We need the fixed left arm of a toy robot, which joins its hand to its body. Measured from the front shoulder stud's axis and from the shoulder face outwards, two studs, 3.4 mm thick and 3.1 mm long, start at the face; the second is 8.4 mm behind and 1.8 mm below the first. The hand's hexagonal peg, 3.6 mm across flats, lies 20.5 mm ahead and 2.1 mm below, from 6.2 to 10.1 mm out, with one corner 10 degrees above level to the rear; its 5.8 mm collar seats at 6.2. A moving track passes 12.8 mm out, and two cranks sweep 8.1 mm radii round points 13 mm ahead and 7 mm behind, both 14.6 mm below. Both joints are pushed together and pulled apart by hand. Quantity: 100,000 a year.

The hand sits 6 mm further out than the shoulder face, so two sleeves reach out from the studs to a shoulder plate, and a level forearm runs forward from there to a 9 mm wrist disc. The disc ends 11.1 mm out, inside the track. Disc and plate clear the cranks by 2 and 0.9 mm.

Stud bores are 3.7 mm with three ribs 0.2 mm tight, which forgive moulding errors and still let a child pull the arm off. The wrist has a hexagonal hole with ribs on every other flat, so the hand can be set in 60 degree steps. Two of the six are no use: pointing back, or down and back, the hand strikes the front crank. A shallow recess, 7 mm wide, takes the hand's collar.

All holes run across the arm, the way the mould opens, so injection moulding needs no slides. ABS is tough enough for falls. The forearm is 4 mm high and 3.7 mm thick; a channel in its inner face leaves walls of about 1.2 mm, which cool without sinking.

The model, in build123d:

```python
"""Left arm. X runs to the rear, Y up and Z outwards; the front stud's axis lies at X 3, Y 27.6, and the shoulder face at Z 16.3."""

import functools
import math
from build123d import *

PEG_PLAY, HEX_PLAY = 0.3, 0.2  # play between the ribs of a round and of a hexagonal socket
CRUSH, PRESS, RIB_STEP_L = 0.2, 0.06, 0.5  # interference over the ribs' crests, and over the step that leads up to them
PRESS_SHARE = 0.015  # of a thin peg's size, where that makes a lower step
CRUSH_RIBS, CRUSH_ANGLE, GRIP_L = 3, 60, 2
SLIP = 0.05  # play of a part that is only located
LEAD_IN = 0.3
DRAFT = 1
SEAT_L = 2.9
HEX_AF = 3.6
COLLAR_T = 1.5
ARM_STUD_D = 3.4
HALF_W = 14.5
PAD_H = 0.3
SHOULDER, SHOULDER_SPAN, SHOULDER_FALL = (3, 27.6), 8.6, 12
WRIST, WRIST_D, WRIST_Y, WRIST_EDGE_R = (-17.5, 25.5), 9, (22, 27.4), 0.8
WRIST_MOUTH_D, WRIST_MOUTH_L, WRIST_SEAT_D, WRIST_SEAT_L = 4.5, 1.6, 7, 0.5
FOREARM_L, FOREARM_H, FOREARM_Y, FOREARM_EDGE_R = 22, 4, (22.3, 26), 0.2
CHANNEL_SPAN, CHANNEL_H, CHANNEL_DEPTH = (4.8, 16.7), 1.7, 2.4
SHOULDER_Y, SHOULDER_R, SLEEVE_D, SHOULDER_EDGE_R = (23, 26.5), (3.5, 3.9), (6.2, 7.2), 0.4
ARM_PARTING_Y = 24.5
HEX_TURN = 10


def tan(angle):
    return math.tan(math.radians(angle))


def polar(start, length, angle):
    return (start[0] + length * math.cos(math.radians(angle)), start[1] + length * math.sin(math.radians(angle)))


SHOULDERS = [SHOULDER, polar(SHOULDER, SHOULDER_SPAN, -SHOULDER_FALL)]
PAD_Y = HALF_W + PAD_H
LOW = (Align.CENTER, Align.CENTER, Align.MIN)
HIGH = (Align.CENTER, Align.CENTER, Align.MAX)


def level(z):
    return Plane.XY.offset(z)


def mouth(d, lead_in=LEAD_IN):
    """The lead-in of a bore that runs along +Z from z = 0."""
    with BuildPart() as cone:
        Cone(d / 2 + lead_in, d / 2 - lead_in, 2 * lead_in, align=LOW)
    return cone.part


def crush_ribs(across, count=CRUSH_RIBS, turn=0):
    """Sharp ribs round a peg of this size, which flattens their crests as it goes in."""
    with BuildSketch() as ribs:
        with PolarLocations((across - CRUSH) / 2, count, turn):
            Polygon((0, 0), *((2 * CRUSH, side * 2 * CRUSH * tan(CRUSH_ANGLE / 2)) for side in (-1, 1)), align=None)
    return ribs.sketch


def rib_lead(across, length):
    """Cuts the ribs back over the first length of a socket, where they only guide the peg, and leads up to their crests by a step."""
    guide_r, step_r, step_end = (across + SLIP) / 2, (across - min(PRESS, PRESS_SHARE * across)) / 2, length + RIB_STEP_L
    with BuildPart() as lead:
        with BuildSketch(Plane.XZ):
            Polygon((0, 0), (guide_r, 0), (guide_r, length - LEAD_IN / 2), (step_r, length), (step_r, step_end), (step_r - CRUSH / 2, step_end + CRUSH), (0, step_end + CRUSH), align=None)
        revolve(axis=Axis.Z)
    return lead.part


def socket(d, depth, turn=90, ribs=CRUSH_RIBS, grip=GRIP_L):
    """The room of a socket for a round peg, along +Z from its mouth at z = 0. The ribs grip over its last length."""
    with BuildPart() as room:
        with BuildSketch():
            Circle((d + PEG_PLAY) / 2)
            add(crush_ribs(d, ribs, turn), mode=Mode.SUBTRACT)
        extrude(amount=depth)
        add(rib_lead(d, depth - grip))
        add(mouth(d + PEG_PLAY, LEAD_IN - PEG_PLAY / 3))
    return room.part


def hexagon(across_flats, turn=0):
    with BuildSketch() as outline:
        RegularPolygon(across_flats / 2, 6, major_radius=False, rotation=turn)
    return outline.sketch


def hexagon_socket(depth, turn=0, grip=GRIP_L, draft=0):
    """The same for the hand's hexagonal peg, with a rib on every other flat."""
    with BuildPart() as room:
        extrude(hexagon(HEX_AF + HEX_PLAY + 2 * depth * tan(draft), turn), depth, taper=draft)
        extrude(crush_ribs(HEX_AF, turn=turn + 30), depth, dir=(0, 0, 1), mode=Mode.SUBTRACT)
        add(rib_lead(HEX_AF, depth - grip))
    return room.part


@functools.cache
def make_left_arm():
    parting, sleeve_from = level(ARM_PARTING_Y), PAD_Y + COLLAR_T
    with BuildSketch(parting) as wrist:
        with Locations(WRIST):
            Circle(WRIST_D / 2)
    with BuildSketch(parting) as forearm:
        with Locations(WRIST):
            Rectangle(FOREARM_L, FOREARM_H, align=(Align.MIN, Align.CENTER))
    with BuildSketch(parting) as plate:
        lean = math.degrees(math.asin((SHOULDER_R[1] - SHOULDER_R[0]) / SHOULDER_SPAN))
        (a, b), (c, d) = ([polar(p, r, side * (90 + lean) - SHOULDER_FALL) for side in (1, -1)] for p, r in zip(SHOULDERS, SHOULDER_R))
        with BuildLine():
            ThreePointArc(a, polar(SHOULDERS[0], -SHOULDER_R[0], -SHOULDER_FALL), b)
            Line(b, d)
            ThreePointArc(d, polar(SHOULDERS[1], SHOULDER_R[1], -SHOULDER_FALL), c)
            Line(c, a)
        make_face()
    with BuildPart() as arm:
        for outline, (inner, outer), edge_r in ((wrist, WRIST_Y, WRIST_EDGE_R), (plate, SHOULDER_Y, SHOULDER_EDGE_R), (forearm, FOREARM_Y, FOREARM_EDGE_R)):
            with BuildPart() as limb:
                extrude(outline.sketch, outer - ARM_PARTING_Y, dir=(0, 0, 1), taper=DRAFT)
                fillet(limb.edges().group_by(Axis.Z)[-1], edge_r)
                extrude(outline.sketch, ARM_PARTING_Y - inner, dir=(0, 0, -1), taper=DRAFT)
        for centre, d in zip(SHOULDERS, SLEEVE_D):
            with Locations((*centre, sleeve_from)):
                Cone(d / 2, d / 2 + (ARM_PARTING_Y - sleeve_from) * tan(DRAFT), ARM_PARTING_Y - sleeve_from, align=LOW)
        with BuildSketch(level(FOREARM_Y[0])):
            with Locations(polar(WRIST, sum(CHANNEL_SPAN) / 2, 0)):
                Rectangle(CHANNEL_SPAN[1] - CHANNEL_SPAN[0], CHANNEL_H)
        extrude(amount=CHANNEL_DEPTH, taper=DRAFT, mode=Mode.SUBTRACT)
        bore_r, mouth_l = (ARM_STUD_D + PEG_PLAY) / 2, SHOULDER_Y[1] - sleeve_from - SEAT_L
        with Locations(*((*p, sleeve_from + SEAT_L) for p in SHOULDERS)):
            Cone(bore_r, bore_r + mouth_l * tan(DRAFT), mouth_l, align=LOW, mode=Mode.SUBTRACT)
        with Locations(*((*p, sleeve_from) for p in SHOULDERS)):
            add(socket(ARM_STUD_D, SEAT_L, grip=GRIP_L - LEAD_IN), mode=Mode.SUBTRACT)
        with Locations((*WRIST, WRIST_Y[0])):
            add(hexagon_socket(WRIST_Y[1] - WRIST_Y[0], HEX_TURN, grip=2 * WRIST_MOUTH_L), mode=Mode.SUBTRACT)
        with Locations((*WRIST, WRIST_Y[1])):
            Cylinder(WRIST_MOUTH_D / 2, WRIST_MOUTH_L, align=HIGH, mode=Mode.SUBTRACT)
        with Locations((*WRIST, WRIST_Y[0])):
            Cylinder(WRIST_SEAT_D / 2, WRIST_SEAT_L, align=LOW, mode=Mode.SUBTRACT)
    return arm.part


result = make_left_arm()
```
